One end of a mower's flail rotor, the end without a pulley, runs on this shaft at 2,570 rpm. Distances are from the rotor's middle: two discs welded to the rotor tube, bored 40.1 mm, sit at 285 to 293 mm and 386 to 398 mm, the head's side plate lies at 410 to 415 mm with a 40 mm slot through which the rotor is fitted sideways, and a bearing with a 35 mm bore and set screws takes the shaft from 416.5 to 459.4 mm. The rotor weighs 31 kg, and a lost pair of flails near this end would load the bearing with about 2.2 kN, rotating; 200 a year, in dust and wet grass.

The stub must be welded into the rotor yet run true, and welding always pulls a shaft a little. So I turn it from S355, which welds well, leave stock on the journal, and grind that on the finished rotor. A 60° centre in the outer end serves for this.

The body is 40 mm in diameter and starts 10 mm inside the inner disc. Two discs about 100 mm apart hold it against bending. It steps down to 35 mm at 404 mm, 6 mm inside the side plate, so only the thin part passes the 40 mm slot. A groove 2 mm wide and 0.3 mm deep lets the grinding wheel run out.

Stress is low: 2.2 kN × 34 mm over a section modulus of 4,000 mm³ gives 19 MPa at the groove. The journal ends 2.6 mm beyond the bearing's ring, giving the set screws full support.

The model, in CadQuery:

```python
"""Idle stub."""

import cadquery as cq

SHAFT = 35
HEAD_PULLEY_X = 462
STUB_DISC_X = 285
STUB_BAR = 40
STUB_SHOULDER = 404
GRINDING_RELIEF = (2, 0.3)
CENTRE_HOLE = 5.2


STUB_START = STUB_DISC_X - 10


def relief(diameter, shoulder):
    """The groove into which the grinding wheel runs out."""
    width, depth = GRINDING_RELIEF
    return [(diameter / 2 - depth, shoulder), (diameter / 2 - depth, shoulder + width), (diameter / 2, shoulder + width)]


STUB_BODY = [
    (0, STUB_START),
    (STUB_BAR / 2 - 1, STUB_START),
    (STUB_BAR / 2, STUB_START + 1),
    (STUB_BAR / 2, STUB_SHOULDER - 0.5),
    (STUB_BAR / 2 - 0.5, STUB_SHOULDER),
    *relief(SHAFT, STUB_SHOULDER),
]
IDLE_STUB = STUB_BODY + [
    (SHAFT / 2, HEAD_PULLEY_X - 1),
    (SHAFT / 2 - 1, HEAD_PULLEY_X),
    (3, HEAD_PULLEY_X),
    (0, HEAD_PULLEY_X - CENTRE_HOLE),
]

result = cq.Workplane("XZ").polyline(IDLE_STUB).close().revolve(360, (0, 0, 0), (0, 1, 0))
```
